An air cylinder swings on this mount, 30 degrees each way, in two greased brackets with 16 H10 holes, 16 mm deep, for shoulders 75 mm apart. Measured forward from the cylinder's front face, the swing axis lies at 12 mm and crosses the rod's axis. A boss 39.9 across and 14 long stands on that face. Around it four M8 threads on a 46.5 square begin 4.5 mm below the face and are free to 16.5; M8 x 40 screws with washers 15 across and 1.6 thick are on hand. Thrust reaches 1,963 N, but a hard landing of the piston gives about 30 kN, and then the mount may bend but must not snap. 20,000 a year.

The hard landing picks the material. Each pin takes 15 kN at 8 mm from its root, and 15,000 × 8 / 398 = 301 MPa. Ordinary grey iron would snap; ductile iron EN-GJS-500-7 yields at about 320 and bends first. Daily thrust gives only 20 MPa.

Block and pins are one sand casting, so no joint lies between them. The mould parts through the pins, with 2 degrees of draft either way. The pins are then turned to 15.95, and round shoulders widen from 21 to 23.5 mm toward the block.

The block is 66 square, clear of the brackets, with a 40 mm bore over the boss. Its screw seats lie at 24 mm, so the screws reach 40 - 25.6 = 14.4 mm below the cylinder's face: 9.9 mm of thread, and 2.1 short of the end.

CAD program (OpenSCAD, mm):

```openscad
/* Trunnion. */

$fn = 96;

EDGE = 0.5;
BOLT_SQUARE = 46.5;
BLOCK = 66;
BLOCK_THICK = 24.5;
BLOCK_CORNER = 7;
BLOCK_ROUND = 4.5;
BLOCK_BACK_ROUND = 1.5;
BLOCK_DRAFT = 2;
BLOCK_STEP = 0.25;  // the seam of the mould runs through the pins
BLOCK_BORE = 40;
PIVOT_AT = 12;
PIN_D = 15.95;
PIN = 16;
PIN_CHAMFER = 1;
SHOULDERS = 75;
SHOULDER_D = 21;
SHOULDER_ROOT_D = 23.5;
SHOULDER_BLEND = 12;
SCREW_HOLE = 9;
SPOT_D = 16;
SPOT_AT = 24;
CORNERS = [for (c = [[1, 1], [-1, 1], [-1, -1], [1, -1]]) c * BOLT_SQUARE / 2];

eps = 0.01;

// Points of an arc about c, from angle a to angle b.
function arc(c, r, a, b, steps = 24) =
    [for (i = [0:steps]) let (t = a + (b - a) * i / steps) c + r * [cos(t), sin(t)]];

// One half of the mould: a drafted block on z = 0 with its far edge rounded.
module half_block(size, corner, height, round) {
    at = size / 2 - corner;
    middle = corner - height * tan(BLOCK_DRAFT) - round * tan((90 - BLOCK_DRAFT) / 2);
    hull()
        for (x = [-at, at], y = [-at, at])
            translate([x, y, 0])
                rotate_extrude()
                    polygon(concat(
                        [[0, 0], [corner, 0]],
                        arc([middle, height - round], round, BLOCK_DRAFT, 90),
                        [[0, height]]
                    ));
}

// A shoulder along +z, with a hollow blend from its root to its face.
module shoulder() {
    face = SHOULDERS / 2;
    root = BLOCK / 2 - EDGE;
    inside = BLOCK / 2 - BLOCK_ROUND;
    p = [SHOULDER_ROOT_D / 2, root];
    q = [SHOULDER_D / 2, face];
    chord = norm(q - p);
    out = [q.y - p.y, p.x - q.x] / chord;
    c = (p + q) / 2 + out * sqrt(pow(SHOULDER_BLEND, 2) - pow(chord / 2, 2));
    // angles measured from -x, where the blend lies
    a = atan2(c.y - p.y, c.x - p.x);
    b = atan2(c.y - q.y, c.x - q.x);
    rotate_extrude()
        polygon(concat(
            [[0, inside], [SHOULDER_ROOT_D / 2, inside]],
            arc(c, SHOULDER_BLEND, 180 + a, 180 + b),
            [[0, face]]
        ));
}

// The cast block with its two shoulders.
module trunnion_block() {
    translate([0, 0, PIVOT_AT]) {
        mirror([0, 0, 1])
            half_block(BLOCK, BLOCK_CORNER, PIVOT_AT, BLOCK_BACK_ROUND);
        half_block(BLOCK - 2 * BLOCK_STEP, BLOCK_CORNER - BLOCK_STEP,
                   BLOCK_THICK - PIVOT_AT, BLOCK_ROUND);
        for (way = [1, -1])
            rotate([0, way * 90, 0])
                shoulder();
    }
}

module pins() {
    length = SHOULDERS + 2 * PIN;
    translate([0, 0, PIVOT_AT])
        rotate([0, 90, 0])
            rotate_extrude()
                polygon([
                    [0, -length / 2],
                    [PIN_D / 2 - PIN_CHAMFER, -length / 2],
                    [PIN_D / 2, -length / 2 + PIN_CHAMFER],
                    [PIN_D / 2, length / 2 - PIN_CHAMFER],
                    [PIN_D / 2 - PIN_CHAMFER, length / 2],
                    [0, length / 2]
                ]);
}

module bore() {
    rotate_extrude($fn = 192)
        polygon([
            [0, -eps],
            [BLOCK_BORE / 2 + EDGE + eps, -eps],
            [BLOCK_BORE / 2, EDGE],
            [BLOCK_BORE / 2, BLOCK_THICK + eps],
            [0, BLOCK_THICK + eps]
        ]);
}

module screw_hole() {
    translate([0, 0, -eps])
        cylinder(d = SCREW_HOLE, h = BLOCK_THICK + 2 * eps);
    translate([0, 0, SPOT_AT])
        cylinder(d = SPOT_D, h = BLOCK_THICK - SPOT_AT + eps);
}

difference() {
    union() {
        trunnion_block();
        pins();
    }
    bore();
    for (c = CORNERS)
        translate(c)
            screw_hole();
}
```
